This is the inner member of a telescoping thigh bar on a leg exerciser. Staff set the length by hand.

Datum: the knee-side face of the hip fitting, which grips the rod over the next 18 mm and can be bored to suit. From the face toward the knee, a steel tube of 15.4 mm bore slides over the rod. Fully home, it touches the face and leaves 206 mm of depth; it must draw out by 150 mm in 10 mm steps. A lever on the tube, 9 mm from its end, drives a hardened ball point of 2.5 mm radius against the rod from above.

Up to 1,700 N acts along the thigh, at a pivot 32 mm under the rod's axis. It must not slip. Dry, wiped often. 600 a year.

A ball point pressing on a plain bar would hold by friction only, and a slip drops the patient's leg. So the rod has a row of dimples, shaped to the ball's 2.5 mm radius and 1.2 mm deep. There are 16, 10 mm apart, from 9 to 159 mm from the fitting's face, one for each setting.

The pivot's offset bends the rod: 1,700 N x 32 mm is 54 N m. A solid 15 mm bar has about 305 mm³ left through a dimple, so it sees 180 MPa, against 355 for S355. The diameter leaves 0.4 mm of play in the tube.

It is ground bar, sawn to 223 mm: 18 in the fitting and 205 in the tube. At full draw 55 mm still overlap. Both ends have 1 mm chamfers so that the tube slips on easily, and chrome plating guards the sliding surface.

The part in FreeCAD (millimetres):

```python
"""Hip rod. Its knee end lies on z = 0 and the hip fitting's face at z = 205; x is up, toward the lever.

THIGH_L, HIP_LEVER_AT, HIP_ROD_START and HIP_ROD_END are measured from the knee's axis, with the tube fully home.
"""

import FreeCAD as App
import Part
from FreeCAD import Vector

ROD_CHAMFER = 1
THIGH_L = 260
ROD_TRAVEL = 150
HIP_ROD_D = 15
HIP_LEVER_AT = 238
DIMPLE_R = 2.5
DIMPLE_DEEP = 1.2
ROD_STEP = 10
HIP_HEAD = (-13, 5)
HIP_ROD_START, HIP_ROD_END = 42, THIGH_L + HIP_HEAD[1]

ROD_DIMPLES = [HIP_LEVER_AT - HIP_ROD_START - out for out in range(0, ROD_TRAVEL + 1, ROD_STEP)]


def dimples(d, row):
    return [Part.makeSphere(DIMPLE_R, Vector(d / 2 + DIMPLE_R - DIMPLE_DEEP, 0, z)) for z in row]


rod = Part.makeCylinder(HIP_ROD_D / 2, HIP_ROD_END - HIP_ROD_START)
rod = rod.makeChamfer(ROD_CHAMFER, [e for e in rod.Edges if isinstance(e.Curve, Part.Circle)])
rod = rod.cut(dimples(HIP_ROD_D, ROD_DIMPLES))

result = rod
Part.show(result)
```
